Design the piece that carries two folding propeller blades on a drone's motor. The datum is the motor's top face on its shaft.

- The motor has a spigot 8 mm across and 2.5 mm high, and four M3 threads at x = ±7.5, y = ±13.
- The blades turn on upright 8 mm steel pins at x = ±31, pressed in from below. The pin heads, 11 mm across and 1.5 mm thick, may not touch the motor.
- A blade root is 24 mm across. With washers and spring it needs a height of 11.7 mm.
- A 3 mm strap over the roots steadies the pins' tops. It is held by two M4 screws at x = ±14.5.
- The blades fold by more than 110 degrees either way.
- At 4,200 rpm each blade pulls outward with 1.9 kN. The pair lifts 120 N.
- Six per aircraft, 4,800 a year, used in rain and pesticide.

The blade pull sets the strength, and the fit on the spigot sets the balance. I mill the hub from 6061 in two set-ups and anodise it.

The base is a bar 6 mm thick and 21 mm wide, with round ends about the pins. At a pin hole, less the recess for the pin's head, 73 mm² is left. In plain tension the 1.9 kN would make 26 MPa there. But the blade pulls at the middle of its root, 8.5 mm above the middle of the base. If the base alone took the pull, 16 N m would also bend the bar, with 128 MPa where it has its full width and about 220 MPa at the hole. The strap holds the pin's other end and takes about half the pull, which spares the base most of this bending. In the middle the base widens to a 40 mm disc, which gives the four motor screws metal all round.

Posts 11.7 mm high carry the strap, so tightening its screws doesn't pinch the blades. The outer two are tapped M4. They are 7.5 mm across and end 18.25 mm from the shaft, while the blade roots begin at 19 mm, so the roots turn freely.

From below, an 8 mm bore 3 mm deep centres the hub on the spigot, and recesses 1.5 mm deep take the pin heads flush.

The part in build123d (millimetres):

```python
"""Blade hub."""

from math import cos, hypot, radians, sin
from build123d import *

PITCH = {2: 0.4, 2.5: 0.45, 3: 0.5, 4: 0.7, 5: 0.8, 8: 1.25, 12: 1.75}
CLEAR = {2: 2.4, 3: 3.4, 4: 4.5, 5: 5.5}
LEAD_IN = 0.5
PROP_PCD, PROP_PILOT, PILOT_DEPTH = 30, 8, 3
BLADE_PIVOT = 31
BLADE_ROOT_T = 9
BLADE_WASHER = (21, 8.2, 1)
BLADE_PIN_D = 8
BLADE_PIN_HEAD = (11, 1.5)
BLADE_SPRING_GAP = 0.7
HUB_T = 6
HUB_W = 21
HUB_DISC = 40
HUB_POST_D = 7.5
HUB_POST_X = 14.5
HUB_POST_H = BLADE_ROOT_T + 2 * BLADE_WASHER[2] + BLADE_SPRING_GAP
HUB_THREAD = 8.5
HUB_SCREWS = [(sx * PROP_PCD / 2 * cos(radians(60)), sy * PROP_PCD / 2 * sin(radians(60))) for sx in (1, -1) for sy in (1, -1)]
UP = (Align.CENTER, Align.CENTER, Align.MIN)
DOWN = (Align.CENTER, Align.CENTER, Align.MAX)
CUT = Mode.SUBTRACT


def facing(origin, way):
    return Location(Plane(origin=origin, z_dir=way))


def bore(d, depth):
    Cylinder(d / 2, depth, align=DOWN, mode=CUT)


def tapped(d, depth):
    """A blind thread, drilled three pitches deeper."""
    bore(d, depth)
    bore(d - PITCH[d], depth + 3 * PITCH[d])


def lead_in(d, size=LEAD_IN):
    Cone(d / 2, d / 2 + size, size, align=DOWN, mode=CUT)


with BuildPart() as hub:
    with BuildSketch() as plan:
        SlotCenterToCenter(2 * BLADE_PIVOT, HUB_W)
        Circle(HUB_DISC / 2)
        fillet([v for v in plan.vertices() if abs(hypot(v.X, v.Y) - HUB_DISC / 2) < 0.01 and abs(v.Y) > 1], 6)
    extrude(amount=HUB_T)
    with Locations([(x, 0, HUB_T) for x in (-HUB_POST_X, 0, HUB_POST_X)]):
        Cylinder(HUB_POST_D / 2, HUB_POST_H, align=UP)
    with Locations([(s * HUB_POST_X, 0, HUB_T + HUB_POST_H) for s in (1, -1)]):
        tapped(4, HUB_THREAD)
    with Locations((0, 0, HUB_T)), Locations(HUB_SCREWS):
        bore(CLEAR[3], HUB_T)
    with Locations([facing((s * BLADE_PIVOT, 0, 0), (0, 0, -1)) for s in (1, -1)]):
        bore(BLADE_PIN_D, HUB_T)
        bore(BLADE_PIN_HEAD[0] + 0.5, BLADE_PIN_HEAD[1])
    with Locations(facing((0, 0, 0), (0, 0, -1))):  # fits the motor's spigot
        bore(PROP_PILOT, PILOT_DEPTH)
        lead_in(PROP_PILOT)

result = hub.part
```
